A slide on a crawler's deck runs along a 12 mm ground steel rod, 263 mm long, and we need the block that holds each end. The two blocks are the same.

Measure from the rod's end face and from the deck. The rod's axis is 17.5 mm above the deck. Two M4 threads lie in the deck 15.9 mm inward of the rod's end, 12 mm each side of the axis. At the rear a housing stands 1.2 mm beyond the rod's end.

The slide comes to 3.35 mm from that end (0.85 mm from 28.5 mm up), over your block's foot. Its underside is 5.7 mm above the deck, with skids lower down that leave 37 mm free between them. The rod must not shift lengthwise. Up to 100 N acts across it at a block, either way. Wet and gritty; 480 a year.

Since the slide passes over the foot, the foot has to be low and smooth: 5 mm thick, 36 mm wide between the skids, with two countersunk M4 screws that finish flush. It reaches 25 mm inward.

The upright is only 4 mm thick, because the slide and the housing leave no more. The rod sits in a blind seat, 12.02 mm in diameter and 3 mm deep, with 1 mm of metal behind it. Two such blocks facing each other shut the rod in with about 0.2 mm of end play, so it needs no screw or cross hole of its own. The upright rises 10 mm above the axis, which leaves 4 mm over the rod.

A 100 N lift at the rod acts about 15 mm from the screws and bends the foot, of which 18 mm of width remains beside the countersinks, with 1,500 / (18 × 5² / 6) = 20 MPa. I mill the block from 6061.

CAD program (CadQuery, mm):

```python
"""Rod block. y runs inward from its outer face, which stands 1.1 mm beyond the rod's end face; z runs up from the deck."""

import cadquery as cq

DECK = 148.5
ROD_Z = 166
ROD_D = 12
ROD_UPRIGHT = 4
ROD_SEAT = 3
CLEARANCE = {1.6: 1.8, 2: 2.4, 2.5: 2.9, 3: 3.4, 4: 4.5, 5: 5.5, 6: 6.6}
PRESS = 0.02
SIDES = (1, -1)

ROD_BLOCK_SCREW = (12, 17)

height = ROD_Z - DECK

base = cq.Workplane("XY").box(36, 25, 5, centered=(True, False, False))
upright = (
    cq.Workplane("XY")
    .box(20, ROD_UPRIGHT, height + 10, centered=(True, False, False))
    .edges("|Y and >Z")
    .fillet(9)
)

# the rod is shut in between two blind seats
seat = (
    cq.Workplane("XZ", origin=(0, ROD_UPRIGHT, height))
    .circle((ROD_D + PRESS) / 2)
    .extrude(ROD_SEAT)
)
block = (
    base.union(upright)
    .cut(seat)
    .edges(cq.selectors.NearestToPointSelector((0, ROD_UPRIGHT, height)))
    .chamfer(0.3)
)

x, y = ROD_BLOCK_SCREW
result = (
    block.copyWorkplane(cq.Workplane("XY", origin=(0, 0, 5)))
    .pushPoints([(s * x, y) for s in SIDES])
    .cskHole(CLEARANCE[4], 2.24 * 4, 90)
)
```
